- Sits on a small DC motor's shaft and drives a bronze wheel at 20:1. With the power off the wheel must not turn it back; reckon with friction of 0.1.
- Datum: the motor's front face.
- Shaft: 2 mm, 12 long, with a 2.02 mm knurl from 3 to 8 mm. The end beyond the knurl is plain.
- Wheel: 20 right-hand helical teeth, module 0.5, 20°, 10 mm pitch diameter, 3.6 wide. Its axis lies 11.95 mm from the datum and 7.9 mm from the shaft's axis.
- Motor and worm go in together through a 6.5 mm hole in the gearbox wall.
- Another gear's hub stands 15.4 mm from the datum, across the shaft's line.
- 6,000 rpm, 12 N mm at stall, greased. 100,000 a year.

A 20-tooth wheel at 20:1 calls for one start, and the 7.9 mm centres leave a 5.8 mm pitch diameter. The lead angle is atan(0.5/5.8) = 4.93°, under the 6° friction angle, so it locks.

Full-height threads would be 6.8 mm across and would not pass the 6.5 mm hole. I cut the tips to 6.4 mm and accept slightly shallower engagement.

It is 11.5 mm long and starts 3 mm from the motor, so it ends 0.9 mm before the neighbouring hub. The first 2.5 mm is a plain neck of 4.4 mm, just under the thread's 4.55 mm root, where the thread can run out. The 2 mm bore is 0.02 tight on the knurl, and the plain shaft end guides it straight during pressing.

The material is free-cutting steel 11SMnPb30, turned, threaded and reamed in one chucking so that thread and bore run true at 6,000 rpm. The flanks are barrel polished to spare the bronze.

The model, in build123d:

```python
"""Worm. Origin on the axis in the neck's end, 3 mm from the motor's front face; z points away from the motor."""

from math import pi, radians, tan
from build123d import *

SPIGOT_HOLE = 6.5
ROTOR_D = 2
PRESSURE_ANGLE = 20
WORM_BACKLASH = 0.04
FINE = 0.5
WORM_PD = 5.8
WORM_L = 11.5
NECK_D = 4.4
NECK_L = 2.5
WORM_CHAMFER = 0.5
WORM_D = SPIGOT_HOLE - 0.1  # short tips, so that the worm passes through the motor's seat
WORM_ROOT, LEAD = WORM_PD - 2.5 * FINE, pi * FINE
WORM_GAP = LEAD / 2 + WORM_BACKLASH - 2.5 * FINE * tan(radians(PRESSURE_ANGLE))  # at the root
UP = (Align.CENTER, Align.CENTER, Align.MIN)


def edges_at(part, z):
    return part.edges().filter_by_position(Axis.Z, z - 0.01, z + 0.01)


def thread_turn(root_d, outside_d, gap, flank_angle, lead, taper=0):
    """One turn of a right-hand groove, from +x up along z; with a taper it runs out."""
    rim = outside_d / 2 + 0.05
    mouth = gap / 2 + (rim - root_d / 2) * tan(radians(flank_angle))
    with BuildPart() as groove:
        with BuildSketch(Plane.XZ):
            Polygon((root_d / 2, -gap / 2), (rim, -mouth), (rim, mouth), (root_d / 2, gap / 2), align=None)
        sweep(path=Edge.make_helix(lead, lead, root_d / 2, angle=taper), is_frenet=True)
    return groove.part


groove = thread_turn(WORM_ROOT, WORM_D, WORM_GAP, PRESSURE_ANGLE, LEAD)
grooves = [Pos(0, 0, turn * LEAD) * groove for turn in range(int(NECK_L / LEAD), int(WORM_L / LEAD) + 1)]
with BuildPart() as worm:
    with Locations((0, 0, NECK_L)):
        Cylinder(WORM_D / 2, WORM_L - NECK_L, align=UP)
    chamfer(edges_at(worm, WORM_L), WORM_CHAMFER)
    add(grooves, mode=Mode.SUBTRACT)
    Cylinder(NECK_D / 2, NECK_L, align=UP)
    Hole(ROTOR_D / 2)

result = worm.part
```
